A small dancing toy of up to 400 g sits on a pedestal and spins about this upright shaft, which passes 40 mN m from a clutch disc down to the pedestal and carries the toy's weight up into the gearbox. Heights above the floor while the toy still stands on its legs, with the pedestal's underside at 19.8: the pedestal's 2.96 mm bore is closed at 28 and grips up to 36; the case has 3.1 mm bearings at 42–47.3 and 55–57.4, and a 2.1 mm bearing from 97.2 that is closed at 99.25; an 8 mm long spring, 3.6 mm inside and 4.6 outside, must be seated at 59.4; a loose clutch wheel (3.1 mm bore) fills 67.4–85.6, the disc (acetal, 9 mm across, 2.45 mm bore that flares to 2.95 at its mouths) 85.6–88.8, and a loose gear (2.1 mm bore) 89–97. A crown gear's nose, 2.65 mm from the axis at 57.5–61.5, needs backing, the shaft must not drop out when the toy is lifted, and 200,000 are needed a year.

Spring, wheel, disc and gear slide on from the top, so the diameters step down upward: 3 mm, 2.5 mm for the disc, then 2 mm for the loose gear. The pedestal stops on the lower end, so its press depth needs no gauge. The disc is meant to stop on the step at 85.6 in the same way, but its 2.95 mm mouth leaves a ring only 0.025 mm wide to land on. I ask the disc's designer to shrink the lower mouth to 2.65 mm: the ring is then 0.175 mm wide, and the taper above the seat still leads the disc on. That mouth also passes over the seat's knurl, which is 2.6 mm over its crests.

A flange, 5.2 mm across and 1.8 thick, does three jobs. It seats the spring, hangs the shaft on the case's upper ledge at 57.4, and backs the crown gear with 0.05 mm of play.

Turning 5.2 mm bar down to 3 would waste most of it. At 200,000 a year I head the shaft from wire instead: the flange is upset and the thin end extruded. C10C steel forms well cold and is strong enough: 40 mN m gives 13 MPa of shear in the 2.5 mm seat. The disc's grip on a plain seat would be the weak spot. With 0.05 mm of press and a friction of 0.2 it holds about 180 mN m when new, but only 60 once the acetal has relaxed to a third, and 36 if tolerances leave 0.03 mm of the press. So a straight knurl is rolled on the seat. Its 16 ridges stand 0.05 mm proud over a length of 2.4, which gives their flanks 1.9 mm² in all. At 1.275 mm from the axis, 40 mN m is 31 N, and presses them into the acetal with 16 MPa, about a quarter of its yield stress. The 71.2 mm shaft has small chamfers at both ends to lead it into its bores.

The model, in CadQuery:

```python
"""Spin shaft."""

import cadquery as cq

FACE_WIDTH = 2
SHAFT_D = 3
AXLE_D = 2
SHAFT_Z, SHAFT_STEP_Z, SHAFT_TOP, DISC_SEAT_D = 28, 88.8, 99.2, 2.5
FLANGE_D = 5.2
FLANGE_Z = (57.6, 59.4)
CLUTCH_WHEEL_Z = 83.6
DISC_Z = CLUTCH_WHEEL_Z + FACE_WIDTH
KNURL_D, KNURL_RIDGES, KNURL_H = 2.6, 16, 0.1  # over its crests; a ridge's height, half of it sunk in the seat
KNURL_Z = (DISC_Z + 0.4, SHAFT_STEP_Z - 0.4)  # leaves room for the roll beside the step


def turned(*profile):
    """A round piece about z from points (r, z)."""
    return cq.Workplane("XZ").polyline(profile).close().revolve(360, (0, 0, 0), (0, 1, 0))


def spin_shaft_profile():
    """Each press part has a diameter and a stop of its own: the pedestal bottoms on the lower end, the clutch disc on the step."""
    r, seat, tip, (low, high) = SHAFT_D / 2, DISC_SEAT_D / 2, AXLE_D / 2, FLANGE_Z
    return [(0, SHAFT_Z), (r - 0.3, SHAFT_Z), (r, SHAFT_Z + 0.3), (r, low), (FLANGE_D / 2, low), (FLANGE_D / 2, high), (r, high), (r, DISC_Z), (seat, DISC_Z),
            (seat, SHAFT_STEP_Z - 0.3), (tip, SHAFT_STEP_Z + 0.1), (tip, SHAFT_TOP - 0.3), (tip - 0.3, SHAFT_TOP), (0, SHAFT_TOP)]


def make_spin_shaft():
    """A straight knurl on the disc's seat bites into the acetal, and holds when the press relaxes."""
    low, high = KNURL_Z
    knurl = (
        cq.Workplane("XY", origin=(0, 0, low))
        .polarArray(KNURL_D / 2 - KNURL_H, 180 / KNURL_RIDGES, 360, KNURL_RIDGES)
        .polygon(4, 2 * KNURL_H)  # one edge outward
        .extrude(high - low)
    )
    return turned(*spin_shaft_profile()).union(knurl)


result = make_spin_shaft()
```
